- Hub of a compass needle that hangs on a fixed upright pin. Heights are from the blade's upper face, on the pivot axis.
- Blade: 0.38 mm thick, with a 4.0 mm hole. The hub must stay tight and square in it for life.
- Jewel bearing: 2.0 mm across and 1.5 mm thick, its conical seat facing down with a 1.9 mm mouth. Its lower face lies at 2.9 mm. It goes in last, from below, and is bonded.
- Pin: 0.67 mm thick near the blade, with a point of 0.15 mm radius that touches the jewel at 3.7 mm.
- The needle dips 10° any way without touching the pin, and is lowered onto it by hand up to 1 mm off centre. The point must not lodge beside the jewel's cone.
- Load: the 2.4 g rotor, carried by the jewel.
- Room: up to 8 mm above the blade and 2 mm below.
- Non-magnetic base material; 10,000 a year.

Brass C260 is non-magnetic and ductile enough to spread without splitting. The cap is turned from bar and nickel plated. Its tail goes through the blade and is spread to fill the 4.0 mm hole, with a flange 4.6 mm across and 0.3 mm thick below.

The jewel sits in a 2.03 mm bore against a 0.6 mm thick ledge. The ledge rests on the jewel, so the bond doesn't carry the rotor. A 1.2 mm window in the top lets adhesive in.

The bore runs on 0.6 mm below the jewel and keeps the centre of the point's tip within 0.865 mm of the axis, inside the cone's mouth. Carried straight down, this bore would meet the pin at about 9° of dip. It therefore opens through a 2 mm long funnel to 3.2 mm, which allows 16° and catches a point 1 mm off centre.

The body is 4.6 mm across and 5 mm high, with two 5.2 mm rims.

The part in CadQuery (millimetres):

```python
"""Cap. The origin is in the shoulder that bears on the blade. Spreading swells the tail to fill the blade's hole."""

import cadquery as cq

BLADE_T = 0.38  # stock strip
BLADE_HOLE = 4
CAP_D = 4.6
CAP_H = 5
RIM_D = 5.2
RIM_H = 0.6
LOWER_RIM_Z = 2.3
RIM_CHAMFER = 0.15
WINDOW_D = 1.2
LEDGE_T = 0.6
CAP_BORE = 3.2
FUNNEL_H = 2  # leads the point, and the jewel, from the bore into the seat
GUIDE_L = 0.6  # the seat runs on below the jewel, and keeps the point off its rim
CAP_FLANGE_D = 4.6
CAP_FLANGE_T = 0.3
JEWEL_D = 2
JEWEL_T = 1.5
JEWEL_PLAY = 0.03
SEAT_D = JEWEL_D + JEWEL_PLAY
LEDGE_Z = CAP_H - LEDGE_T
SEAT_Z = LEDGE_Z - JEWEL_T
THROAT_Z = SEAT_Z - GUIDE_L
tail_d = BLADE_HOLE
tail_l = BLADE_T
spread = True

rim = cq.Workplane("XY").circle(RIM_D / 2).extrude(RIM_H).edges("%CIRCLE").chamfer(RIM_CHAMFER)

cap = (
    cq.Workplane("XY")
    .circle(CAP_D / 2)
    .extrude(CAP_H)
    .union(rim.translate((0, 0, LOWER_RIM_Z)))
    .union(rim.translate((0, 0, CAP_H - RIM_H)))
)
cap = cap.union(cq.Workplane("XY").circle(tail_d / 2).extrude(-tail_l))
if spread:
    cap = cap.union(
        cq.Workplane("XY", origin=(0, 0, -tail_l)).circle(CAP_FLANGE_D / 2).extrude(-CAP_FLANGE_T)
    )

# bore, funnel, jewel seat and ledge
bore = (
    cq.Workplane("XZ")
    .polyline([
        (0, -CAP_H),
        (CAP_BORE / 2, -CAP_H),
        (CAP_BORE / 2, THROAT_Z - FUNNEL_H),
        (SEAT_D / 2, THROAT_Z),
        (SEAT_D / 2, LEDGE_Z),
        (0, LEDGE_Z),
    ])
    .close()
    .revolve(360, (0, 0, 0), (0, 1, 0))
)
cap = cap.cut(bore).faces(">Z").workplane(origin=(0, 0, CAP_H)).hole(WINDOW_D)

result = cap
```
